The electrical bay of a cooling unit has two doors side by side. This one also lets the bay's air in and out. Places are (x from the cabinet's centre line, height above the floor), in mm.

- Opening: x = 0 to 490, height 953.5 to 2,035. The panel below it hangs on hooks, and is lifted by 5 to take it off with the doors shut.
- Two surface hinges with their axis at x = 490, at heights 1,116 and 1,880. Each has two M5 screws, 12.5 from the axis and 25 apart.
- Two latches at x = 27, heights 1,211 and 1,861, in 20.2 square holes with 6.5 corner radius. One pull, cut-out 32 x 87.
- Foam seals, to be squeezed by about 30%: 8 thick at the centre line and 6 thick at top and bottom. Their free faces lie 12.5 and 13 behind the door's face.
- Air: 31 l/s, in through a 350 x 160 filter at (225, 1,166), out through a 340 x 160 fan box at (225, 1,763). Nothing thicker than 6 may enter.
- 300 a year.

The seals set the door's depth. Folded back by 15 mm on all four sides, its edges press 2.5 mm into the middle foam and 2 mm into the others, close to the 30% asked. The folds also stiffen the 1.5 mm DC01 sheet.

The leaf is 487 x 1,073.5 mm, with 1.5 mm of gap at the hinges, 2 mm at the top and 6 mm at the bottom, where the panel below needs 5 mm to be lifted off.

For air there are two fields of 968 holes, 5 mm wide and staggered at 7.5 mm. That makes them 40% open, or 0.019 m² each, and 31 l/s passes at about 1.6 m/s. Each field is about 338 x 149 mm, so filter and fan box cover it.

So many equal holes suit a turret punch, which also makes the cut-outs for latches and pull. The sheet is too thin to tap, so the four hinge holes are 6.4 mm for M5 clinch nuts. Folding, welding and powder coating follow.

The model, in FreeCAD:

```python
"""Right door."""

import FreeCAD as App
import Part
from FreeCAD import Vector
import math

W = 1100
SKIN = 1.5
CLINCH = {4: (5.4, 7.9), 5: (6.4, 8.7)}
GAP = 1.5  # beside every panel
SIDES = (-1, 1)
POST = 60
RAIL_LOW = 2035
RETURN = 15  # depth of the folded edges
SEAM_Z = 958
OPENING = W / 2 - POST
HINGE_Z = (1116, 1498, 1880)
HINGE_HOLES = 25
LATCH_X, LATCH_Z, LATCH_HOLE = (-91, 27), (1211, 1861), (20.2, 20.2, 6.5)
PULL_HOLE = (32, 87)
DOOR_PULL = (70, 1498)
VENT_X, VENT_D, VENT_RISE = 225, 5, math.sin(math.radians(60))  # the rise from row to row is in pitches
DOOR_VENT_Z = (1166, 1763)
DOOR_VENTS = (7.5, 44, 22)  # pitch, columns, rows
DOOR_Z = (SEAM_Z + GAP, RAIL_LOW - 2)
RIGHT_DOOR = ((GAP, OPENING - GAP), DOOR_Z)


def middle(box):
    return tuple(sum(span) / 2 for span in box)


def extent(box):
    return tuple(high - low for low, high in box)


def flange(length, depth, t, wing=0):
    """An edge on the x axis, folded toward -z from a sheet that lies toward -y; wings close a box's corners."""
    s = math.sin(math.radians(45))
    x = -length / 2
    a, b = Vector(x, -2 * t, 0), Vector(x, 0, -2 * t)
    c, d = Vector(x, -t, -2 * t), Vector(x, -2 * t, -t)
    profile = Part.Wire([
        Part.Arc(a, Vector(x, 2 * t * (s - 1), 2 * t * (s - 1)), b).toShape(),
        Part.makeLine(b, c),
        Part.Arc(c, Vector(x, t * (s - 2), t * (s - 2)), d).toShape(),
        Part.makeLine(d, a),
    ])
    bend = Part.Face(profile).extrude(Vector(length, 0, 0))
    wall = Part.makeBox(length + 2 * wing, t, depth - 2 * t, Vector(x - wing, -t, -depth))
    return bend.fuse(wall)


def pan(w, h, holes, depth=RETURN, t=SKIN):
    """A sheet with its face on z = 0, pierced by holes, and its edges folded back all round."""
    x, y = w / 2 - 2 * t, h / 2 - 2 * t
    outline = Part.makePolygon(
        [Vector(-x, -y, 0), Vector(x, -y, 0), Vector(x, y, 0), Vector(-x, y, 0), Vector(-x, -y, 0)]
    )
    sheet = Part.makeFace([outline] + holes, "Part::FaceMakerCheese").extrude(Vector(0, 0, -t))
    end = flange(w - 4 * t, depth, t, t - 0.25).translated(Vector(0, h / 2, 0))
    edge = flange(h - 4 * t, depth, t, t - 0.25).translated(Vector(0, w / 2, 0))
    folds = []
    for turn in (0, 180):
        folds.append(end.rotated(Vector(0, 0, 0), Vector(0, 0, 1), turn))
        folds.append(edge.rotated(Vector(0, 0, 0), Vector(0, 0, 1), turn + 90))
    return sheet.multiFuse(folds)


def hinge_holes(x, heights):
    return [(x, z + s * HINGE_HOLES / 2) for z in heights for s in SIDES]


def vents(pitch, columns, rows):
    """The centres of a field of staggered holes."""
    return [
        ((i - columns / 2 + 0.75 - j % 2 / 2) * pitch, (j - (rows - 1) / 2) * VENT_RISE * pitch)
        for i in range(columns)
        for j in range(rows)
    ]


def circles(points, diameter, origin):
    return [Part.Wire(Part.makeCircle(diameter / 2, origin + Vector(x, z, 0))) for x, z in points]


def block(x, z, size, origin):
    """A rectangular cutter through the skin, centred on x, z."""
    w, h = size
    return Part.makeBox(w, h, SKIN, origin + Vector(x - w / 2, z - h / 2, -SKIN))


# the door's face, measured from the cabinet's middle and floor
mid_x, mid_z = middle(RIGHT_DOOR)
face = Vector(-mid_x, -mid_z, 0)

hinges = circles(hinge_holes(OPENING - HINGE_HOLES / 2, HINGE_Z[::2]), CLINCH[5][0], face)
pull = block(*DOOR_PULL, PULL_HOLE, face)
latches = []
for z in LATCH_Z:
    latch = block(LATCH_X[1], z, LATCH_HOLE[:2], face)
    corners = [e for e in latch.Edges if e.BoundBox.ZLength > SKIN / 2]
    latches.append(latch.makeFillet(LATCH_HOLE[2], corners))

field = vents(*DOOR_VENTS)
vent_points = [(VENT_X + x, vent_z + z) for vent_z in DOOR_VENT_Z for x, z in field]
fields = circles(vent_points, VENT_D, face)

result = pan(*extent(RIGHT_DOOR), hinges + fields).cut([pull] + latches)
Part.show(result)
```
